The rear door of a speaker case is held by a quarter-turn catch, and this piece on the side wall is what its cam hooks behind. Take the wall's rear edge, where the shut door lies, as datum. The cam is 2 mm thick and occupies the space from 6 to 8 mm ahead of the door's inner face. Its flat is 20 mm wide, with a 9 mm ramp along the leading edge, and it turns on an axis 45 mm in from the wall, with its tip 36 mm from that axis. The wall has two pilot holes for 3.5 mm screws, 29 mm ahead of its rear edge and 10 mm above and below the cam's axis. A jerk on the packed case pulls the cam against this piece with about 70 N. Wooden doors vary, so the fit must be adjustable. 2,000 a year.

An angle does the job: one leg on the wall, the other reaching in between the door and the cam. The cam's tip stops 9 mm from the wall, so a 22 mm leg gives 13 mm of overlap. That leg fills the space from 4 to 6 mm ahead of the door, so the cam just bears on it.

In 2 mm steel, 36 mm wide, 70 N at the leg's free edge gives 70 × 20 = 1,400 N·mm on a modulus of 24 mm³, or 58 MPa. DC01 takes that easily.

The screws go through slots 8 × 4 mm that run toward the door. They allow 4.5 mm of adjustment, enough to set how tightly the cam draws the door. The pull also runs along the slots, so only the screws' clamping holds the setting, and they must be driven tight.

The piece is laser cut, folded once and zinc plated.

The model, in CadQuery:

```python
"""Keeper. About its outer corner; the leg along y lies on the wall, and slides in its slots until the cam draws the door tight."""

import cadquery as cq

KEEPER, KEEPER_T, KEEPER_SCREW, KEEPER_PITCH, KEEPER_SLOT = (22, 35, 36), 2, 25, 20, (8, 4)


def folded(width, height, t):
    """Section of sheet, bent to an inside radius of one thickness."""
    return (
        cq.Workplane("XY")
        .moveTo(-width, 0)
        .lineTo(-2 * t, 0)
        .tangentArcPoint((2 * t, 2 * t))
        .lineTo(0, height)
        .lineTo(-t, height)
        .lineTo(-t, 2 * t)
        .tangentArcPoint((-t, -t))
        .lineTo(-width, t)
        .close()
    )


slots = (
    cq.Workplane("YZ")
    .center(KEEPER_SCREW, 0)
    .rarray(1, KEEPER_PITCH, 1, 2)
    .slot2D(*KEEPER_SLOT)
    .extrude(-KEEPER_T)
)

result = folded(KEEPER[0], KEEPER[1], KEEPER_T).extrude(KEEPER[2] / 2, both=True).cut(slots)
```
